- Runs across the top front of a vanity, under the glass, and keeps two upright dividers from leaning forward when drawers are open.
- Datum: middle of the width, front face of the legs, underside of the glass; y to the rear.
- Legs 41 square, long edges rounded 2, inner faces at x ±559, y 0 to 41.
- End panels: inner faces at x ±579, behind the legs.
- Dividers 15 thick, centred at x ±285.25, cut out to suit.
- Glue blocks behind the legs, tops at z -20.
- Door stops touch its front at y 20.
- Top drawers pass at z -22.5. The basin's waste needs everything behind y 180.
- Forward push: about 60 N at each divider.
- The glass is glued to its top and may be loaded with 900 N.
- Painted, in steam. 2,000 a year.

The push is horizontal, so the rail should be wide and not tall. Beech 75 x 20 laid flat bends about 0.3 mm between the legs under 60 N at each divider. The same section on edge would bend about 4 mm, and it would stand in the way of the top drawers. Flat, it clears them by 2.5. The 900 N on the glass press down on it the weak way. Midway between the dividers, and with no help from the glass, they would stress it to 25 MPa, about a quarter of beech's strength.

The rail is 1,158 long and notched 20 x 21 at each front corner. It therefore bears on the back of the legs and needn't hang on its dowels alone. The notch has a 2 mm inside radius from the router.

One 8 mm dowel enters each leg and one 6 mm dowel each end panel. Two 6 mm dowels, 32 apart, hold each divider from below, in holes 10 deep, half the thickness.

Planing, sawing, routing and boring make it; then it is painted.

CAD program (FreeCAD, mm):

```python
"""Front top rail. Lies flat under the glass and bears on the back of the front legs.

The origin is the middle of the rail, at y 57.5 and z -10 from the brief's datum.
"""

import FreeCAD as App
import Part
from FreeCAD import Vector

WIDTH = 1200
DEPTH = 470
LEG = 41
EASE = 2  # radius on the long edges of legs and rails
BOARD = 15
RAIL_T = 20
TOP_RAIL_W = 75
FRONT_T = 17
GAP = 3
BUMPER_H = 3
PIN_D, PIN_L, PIN_IN = 6, 30, 9  # dowels of the boards, and their length in a face
DOWEL_D = 8
DOWEL_L = 35
SPARE = 1  # a hole is this much deeper than what goes into it
TOP_PIN_Y, RAIL_PINS = 160, 32  # the top rails' dowels: the place of one in an end panel, the pitch of two in a divider
CUP_RIM = 6
CUP_CLEAR = 6.5
SIDES = (-1, 1)
IN_X, IN_Y = WIDTH / 2 - LEG, DEPTH / 2 - LEG  # inner faces of the legs
FRONT_W = (2 * IN_X - 5 * GAP) / 4
FRONT_Y = FRONT_T - DEPTH / 2  # back of the fronts
CASE_FRONT = FRONT_Y + BUMPER_H
DIVIDER_X = GAP / 2 + FRONT_W + CUP_CLEAR - CUP_RIM  # its inner face
END_X = IN_X + RAIL_T  # inner face of an end panel
FLAT_Y = CASE_FRONT + TOP_RAIL_W / 2
SILL_T = -IN_Y - CASE_FRONT  # depth of the notch, from the rail's front to the back of the legs
SILL_Y = CASE_FRONT + SILL_T / 2


rail = Part.makeBox(2 * END_X, TOP_RAIL_W, RAIL_T, Vector(-END_X, -TOP_RAIL_W / 2, -RAIL_T / 2))
rail = rail.makeFillet(EASE, [e for e in rail.Edges if e.BoundBox.XLength > 1])

cutters = []
for s in SIDES:
    leg = Part.makeBox(
        2 * LEG,
        2 * LEG,
        2 * RAIL_T,
        Vector(s * WIDTH / 2 - LEG, -DEPTH / 2 - FLAT_Y - LEG, -RAIL_T),
    )
    leg = leg.makeFillet(EASE, [e for e in leg.Edges if e.BoundBox.ZLength > 1])
    inward = Vector(-s, 0, 0)
    dowel = Part.makeCylinder(
        DOWEL_D / 2, DOWEL_L / 2 + SPARE, Vector(s * IN_X, SILL_Y - FLAT_Y, 0), inward
    )
    end_pin = Part.makeCylinder(
        PIN_D / 2, PIN_L - PIN_IN + SPARE, Vector(s * END_X, -TOP_PIN_Y - FLAT_Y, 0), inward
    )
    cutters += [leg, dowel, end_pin]

divider_pins = [
    Part.makeCylinder(
        PIN_D / 2,
        PIN_IN + SPARE,
        Vector(sx * (DIVIDER_X + BOARD / 2), sy * RAIL_PINS / 2, -RAIL_T / 2),
    )
    for sx in SIDES
    for sy in SIDES
]

result = rail
for cutter in cutters + divider_pins:
    result = result.cut(cutter)

Part.show(result)
```
